A robot arm picks up its gripper by two pins that stand on the gripper's rear plate. This part is one pin.

Datum: the plate's face, lengths measured outward.

- Arm's lock: 20.4 mm bore, which runs on past the end of a 26 mm pin, so that the arm's face shuts on the plate. Two slides close into a neck 14 mm across, from 9 to 13 mm, and pull outward on a 45° flank behind the head.
- Pull: 5 kN at every clamping.
- Plate: a round seat 14 mm across and 3 mm deep, with an M8 thread in its floor.
- The arm may arrive slightly off centre. Separate pins do the exact locating.
- Chips and coolant get on the surface.
- A worn pin has to be replaceable without taking the plate off.
- 300 a year, two for each gripper.

Slides rub on the flank under load, which asks for a hard skin on a tough core: 16MnCr5, turned, case hardened, and ground on the foot.

An M8 cap screw runs through the pin from its outer end, so a worn one comes off from the arm's side. At 25 N·m it clamps with about 15.6 kN, three times the 5 kN pull, and the pin stays seated. The screw's head lies in a 13.5 mm counterbore, 8.5 mm deep. The neck, with its 8.4 mm bore, keeps 98 mm² of steel, so the clamping presses it with about 160 MPa.

The head is 20 mm across, with 0.4 mm of freedom in the arm's bore, and a 1.5 mm chamfer finds the way in. A foot of 13.96 mm, 2.5 mm long, centres the pin in its seat without reaching the floor.

The model, in build123d:

```python
"""Coupling stud. The slides of the arm's lock pull on the 45 degree flank behind the head. A cap screw through it holds it down."""

import math
from build123d import *

EDGE = 0.3
STUD_D, STUD_L, STUD_PILOT_L, STUD_NOSE = 20, 26, 6, 1.5  # 20 mm clamping pin, free in the 20.4 bore of the arm's lock
STUD_NECK_D, STUD_NECK_L = 14, 4
STUD_NECK_AT = STUD_PILOT_L + (STUD_D - STUD_NECK_D) / 2
STUD_FOOT_D, STUD_FOOT_L, STUD_FOOT_PLAY = 14, 2.5, 0.04  # centres it in the rear plate
STUD_BORE, STUD_SINK_D, STUD_SINK = 8.4, 13.5, 8.5  # for ISO 4762 M8


def half_section(*points):
    """The half section of a round shape about z, from points (radius, z)."""
    with BuildSketch(Plane.XZ) as section:
        with BuildLine():
            Polyline(*points, close=True)
        make_face()
    return section.sketch


def band(inner_d, outer_d, start, width):
    """The half section of a plain ring or groove."""
    return half_section((inner_d / 2, start), (outer_d / 2, start), (outer_d / 2, start + width), (inner_d / 2, start + width))


def rims(piece, *circles):
    """The round edges with these (diameter, z)."""
    return [edge for edge in piece.edges().filter_by(GeomType.CIRCLE)
            if any(math.dist((2 * edge.radius, edge.arc_center.Z), circle) < 1e-4 for circle in circles)]


r, neck = STUD_D / 2, STUD_NECK_D / 2
neck_end, foot = STUD_NECK_AT + STUD_NECK_L, STUD_FOOT_D - STUD_FOOT_PLAY
with BuildPart() as stud:
    revolve(band(STUD_BORE, STUD_D, 0, STUD_L))
    revolve(band(STUD_BORE, foot, -STUD_FOOT_L, STUD_FOOT_L))
    revolve(half_section((r, STUD_PILOT_L), (neck, STUD_NECK_AT), (neck, neck_end), (r, neck_end + r - neck)), mode=Mode.SUBTRACT)
    revolve(band(0, STUD_SINK_D, STUD_L - STUD_SINK, STUD_SINK), mode=Mode.SUBTRACT)
    chamfer(rims(stud, (STUD_D, STUD_L)), STUD_NOSE)
    chamfer(rims(stud, (foot, -STUD_FOOT_L)), EDGE)

result = stud.part
```
